Operators set a plastic wafer cassette of up to 2 kg on the loader's platform by hand. This guide catches its right-hand runner, for three cassette sizes, with nothing to change between them. A mirrored guide serves the left runner.

Origin: the platform's face at the middle of the cassette's cross bar; x runs toward the transfer arm, y to the right.

- Runner's inner face: just outside y = 42, 52.5 and 64 mm for 100, 125 and 150 mm wafers. Its end needs a corner at x = 52, 65.5 and 78 mm.
- Platform: ends at x = 83 mm; a notch cuts it from (67, 36) to (83, 51.5). M2.5 threads at (74, 54.5) and (59, 42.5). A 4 mm pin stands at (79, 81.5).
- The lowest wafer slides out 14 mm above the face.

The guide is wiped with isopropanol. We need 200 a year.

Three runner positions have to be served by one fixed piece, so the guide is a staircase seen from above. Each step has a side face at y = 42, 52.5 or 64 mm and an end face at x = 52, 65.5 or 78 mm. A larger cassette stands outside the smaller steps and never meets them.

I mill it from acetal. Plastic runners slide on it at every loading, and isopropanol does not harm it. At 200 a year a mould would load its whole cost on few pieces.

The inner corners have a 1.6 mm radius, which a 3 mm cutter can finish. The upper edges carry a 0.8 mm chamfer, so that a runner set down slightly off slips into its step.

At 6 mm high the guide stays 8 mm under the lowest wafer. Its front and slanted edges follow the platform's, so nothing overhangs the notch. Two 2.9 mm holes take M2.5 screws into the platform.

The model, in CadQuery:

```python
"""Right guide."""

import cadquery as cq

CLEAR = {2: 2.4, 2.5: 2.9, 3: 3.4, 4: 4.5, 5: 5.5}  # clearance holes
PLATFORM_FRONT = 83
NOTCH_X = 67
NOTCH_HALF = 36
NOTCH_MOUTH = 51.5
GUIDE_H, GUIDE_END, GUIDE_R, GUIDE_LEAD_IN = 6, 75, 1.6, 0.8
GUIDE_STEPS = [(78, 64), (65.5, 52.5), (52, 42)]  # corners for the runners of 150, 125 and 100 mm cassettes
GUIDE_TOE = 44
GUIDE_SCREWS = [(74, 54.5), (59, 42.5)]


outline = cq.Workplane("XY").moveTo(PLATFORM_FRONT, NOTCH_MOUTH).lineTo(PLATFORM_FRONT, GUIDE_END)
y = GUIDE_END
for corner in GUIDE_STEPS:
    outline = (
        outline.lineTo(corner[0], y)
        .lineTo(corner[0], corner[1] + GUIDE_R)
        .tangentArcPoint((corner[0] - GUIDE_R, corner[1]), relative=False)
    )
    y = corner[1]

guide = (
    outline.lineTo(GUIDE_TOE, y)
    .lineTo(GUIDE_TOE, NOTCH_HALF)
    .lineTo(NOTCH_X, NOTCH_HALF)
    .close()
    .extrude(GUIDE_H)
    .faces(">Z")
    .edges()
    .chamfer(GUIDE_LEAD_IN)
)
screws = cq.Workplane("XY").pushPoints(GUIDE_SCREWS).circle(CLEAR[2.5] / 2).extrude(GUIDE_H)

result = guide.cut(screws)
```
